- Frames two sockets and a status lamp in the side wall of a small instrument.
- Datum: middle of a recess in the wall, on its ledge; x to the instrument's back, y up, z outward.
- Recess: round-ended, 36.4 x 8.2 mm and at least 1.1 mm deep. Behind it a round-ended opening, 34.2 x 6.0 mm, goes through the wall.
- USB-C socket at y = -9.8, mouth 8.34 x 2.56 mm, long side upright.
- Mini-USB B socket at y = 1.6, outline about 7.7 x 4 mm, upright, wider toward the front.
- Lamp window at y = 11.9: a clear piece 3.0 x 5.8 mm.
- The sockets are fixed to a board, so the openings must line up with them and not with the recess's rim.
- 1,500 a year.

What matters is that the openings meet the sockets. The recess is loose, so two small tongues on the back, at the ends, enter the wall's opening with 0.1 mm to spare and centre the bezel. The rim then keeps an even gap of 0.4 mm.

The plate is 35.6 x 7.4 mm and 1.1 mm thick, which fills the recess. It overlaps the opening by 0.7 mm all round, and that ledge takes the adhesive.

The USB-C opening is 4 x 10 mm, at least 0.7 mm clear of the socket's mouth. The other one is 4.3 mm wide and 8.3 mm high, narrowing to 7.2 mm toward the back like its socket. The lamp's window leaves 0.1 mm round the clear piece.

All this draws in one direction, so it is an open-and-shut moulding in PC-ABS, parted at the plate's back.

The model, in FreeCAD:

```python
"""Port bezel. z points out of the wall, x to the back."""

import FreeCAD as App
import Part
from FreeCAD import Vector

PORT_Z = 31.5
BEZEL_L = 35.6
BEZEL_W = 7.4
BEZEL_T = 1.1
BEZEL_LEDGE = 0.7
LAMP_Z, SERIAL_Z, USB_Z = 43.4, 33.1, 21.7
LAMP_W = 3
LAMP_H = 5.8
USB_W, USB_H, USB_R = 4, 10, 1.5  # round a USB-C receptacle
SERIAL_W, SERIAL_H, SERIAL_NARROW, SERIAL_OFF = 4.3, 8.3, 7.2, -0.25  # round a mini-USB B receptacle


def slot(length, width):
    """Face of a slot along y, centred on the origin."""
    r = width / 2
    c = length / 2 - r
    return Part.Face(Part.Wire([
        Part.LineSegment(Vector(r, -c, 0), Vector(r, c, 0)).toShape(),
        Part.Arc(Vector(r, c, 0), Vector(0, c + r, 0), Vector(-r, c, 0)).toShape(),
        Part.LineSegment(Vector(-r, c, 0), Vector(-r, -c, 0)).toShape(),
        Part.Arc(Vector(-r, -c, 0), Vector(0, -c - r, 0), Vector(r, -c, 0)).toShape(),
    ]))


def opening(x, y, w, h, r):
    """Block with rounded corners, from x, centred on y, as thick as the bezel."""
    box = Part.makeBox(w, h, BEZEL_T, Vector(x, y - h / 2, 0))
    return box.makeFillet(r, [e for e in box.Edges if e.BoundBox.ZLength > BEZEL_T / 2])


usb = opening(-USB_W / 2, USB_Z - PORT_Z, USB_W, USB_H, USB_R)
serial_x = SERIAL_OFF - SERIAL_W / 2
serial = opening(serial_x, SERIAL_Z - PORT_Z, SERIAL_W, SERIAL_NARROW, 0.3)
serial = serial.fuse(opening(serial_x, SERIAL_Z - PORT_Z, 0.6 * SERIAL_W, SERIAL_H, 0.3)).removeSplitter()
lamp = opening(-(LAMP_W + 0.2) / 2, LAMP_Z - PORT_Z, LAMP_W + 0.2, LAMP_H + 0.2, 0.4)

bezel = slot(BEZEL_L, BEZEL_W).extrude(Vector(0, 0, BEZEL_T))
bezel = bezel.cut([usb, serial, lamp]).removeSplitter()
bezel = bezel.makeChamfer(0.2, [e for e in bezel.Edges if e.BoundBox.ZMin > BEZEL_T - 0.01])

# Tongues that centre it in the wall's opening
tongues = slot(BEZEL_L - 2 * BEZEL_LEDGE - 0.2, BEZEL_W - 2 * BEZEL_LEDGE - 0.2).extrude(Vector(0, 0, -BEZEL_T))
gap = BEZEL_L - 2 * BEZEL_LEDGE - 2.4
tongues = tongues.cut(Part.makeBox(BEZEL_W, gap, BEZEL_T, Vector(-BEZEL_W / 2, -gap / 2, -BEZEL_T)))

result = bezel.fuse(tongues).removeSplitter()
Part.show(result)
```
